In a tilting spray lance, one fitting joins the supply pipe to the lance and is also the part by which the lance is held. Distances run forward from its rear face. The pipe screws 14 mm into that face with an M14 x 1.5 thread, set in sealant. A clamp with an 18 mm bore grips the first 45 mm. At the front, the lance screws in by an M14 x 1.5 end 12 mm long, whose first 3 mm is a neck with an 11 x 2 mm O-ring. The drive's casing ends 75 mm forward, with a slot 26 mm wide, and a spanner must hold the fitting outside it. Water is at 280 bar, and the drive can bend the fitting with 42 N m. We build 150 yearly.

Brass doesn't rust in water, and C360 cuts threads cleanly, so I turn the fitting from 19 mm hexagon bar. The rear 58 mm is turned down to an 18 mm shank for the clamp. The hexagon is left on the front 28 mm, and passes the slot with its 22 mm corners. The whole is 86 mm long, so 11 mm of hexagon stands outside the casing for the spanner.

Pressure works hardest where the shank surrounds the pipe's thread. The wall there is 2 mm, which is thick for a 7 mm radius, so the hoop stress is highest at the bore: 28 MPa x (9² + 7²) / (9² - 7²) gives 114 MPa. Ahead of the clamp, the shank with its 8 mm bore has a modulus of 550 mm³, so 42 N m gives 76 MPa.

The front mouth is opened to 14.4 mm for 3 mm, so the O-ring is squeezed on the lance's neck before the thread begins.

CAD program (CadQuery, mm):

```python
"""Outlet union. The cradle clamps its shank; the pipe goes in at z = 0, and the lance at the far end."""

import math
import cadquery as cq

LEAD_IN = 0.5
WATER_THREAD = 14
WATER_PITCH = 1.5
WATER_BORE = 8
NECK_W = 3
UNION_AF = 19
UNION_L = 86
UNION_SHANK_D = 18
UNION_SHANK_L = 58
PIPE_THREAD_L = 16


def cos(a):
    return math.cos(math.radians(a))


def tan(a):
    return math.tan(math.radians(a))


def half_section(outside, inside, plane="XZ"):
    """What a turned piece is revolved from: its outside and its bore as (radius, position)."""
    return cq.Workplane(plane).polyline([*outside, *inside[::-1]]).close()


MOUTH_D, FEMALE_L, FEMALE_DRILLED, PIPE_DRILLED = 14.4, 14, 18, 20
CORE_R = (WATER_THREAD - WATER_PITCH) / 2


def female_end(bore):
    """From a face at z = 0: the O-ring's seat, the thread, and the tap drill's point."""
    return [(MOUTH_D / 2 + 0.4, 0), (MOUTH_D / 2, 0.4), (MOUTH_D / 2, NECK_W), (WATER_THREAD / 2, NECK_W), (WATER_THREAD / 2, FEMALE_L), (CORE_R, FEMALE_L), (CORE_R, FEMALE_DRILLED),
            (bore / 2, FEMALE_DRILLED + (CORE_R - bore / 2) / tan(59))]


def pipe_end(bore):
    """From a face at z = 0: the thread that takes the swing pipe, and the tap drill's point."""
    return [(WATER_THREAD / 2 + 0.4, 0), (WATER_THREAD / 2, 0.4), (WATER_THREAD / 2, PIPE_THREAD_L), (CORE_R, PIPE_THREAD_L), (CORE_R, PIPE_DRILLED),
            (bore / 2, PIPE_DRILLED + (CORE_R - bore / 2) / tan(59))]


def over_corners(af):
    return round(af / cos(30) / 2 + 0.1, 1)


def from_end(length, line):
    return [(r, length - z) for r, z in line[::-1]]


UNION_OUT = [(UNION_SHANK_D / 2 - LEAD_IN, 0), (UNION_SHANK_D / 2, LEAD_IN), (UNION_SHANK_D / 2, UNION_SHANK_L), (UNION_AF / 2 - 0.3, UNION_SHANK_L), (over_corners(UNION_AF), UNION_SHANK_L + 1.5),
             (over_corners(UNION_AF), UNION_L - 1.5), (UNION_AF / 2 - 0.3, UNION_L)]
UNION_IN = [*pipe_end(WATER_BORE), *from_end(UNION_L, female_end(WATER_BORE))]

hexagon = cq.Workplane("XY").polygon(6, UNION_AF / cos(30)).extrude(UNION_L)
fitting = half_section(UNION_OUT, UNION_IN).revolve(360, (0, 0, 0), (0, 1, 0)).intersect(hexagon)

result = fitting
```
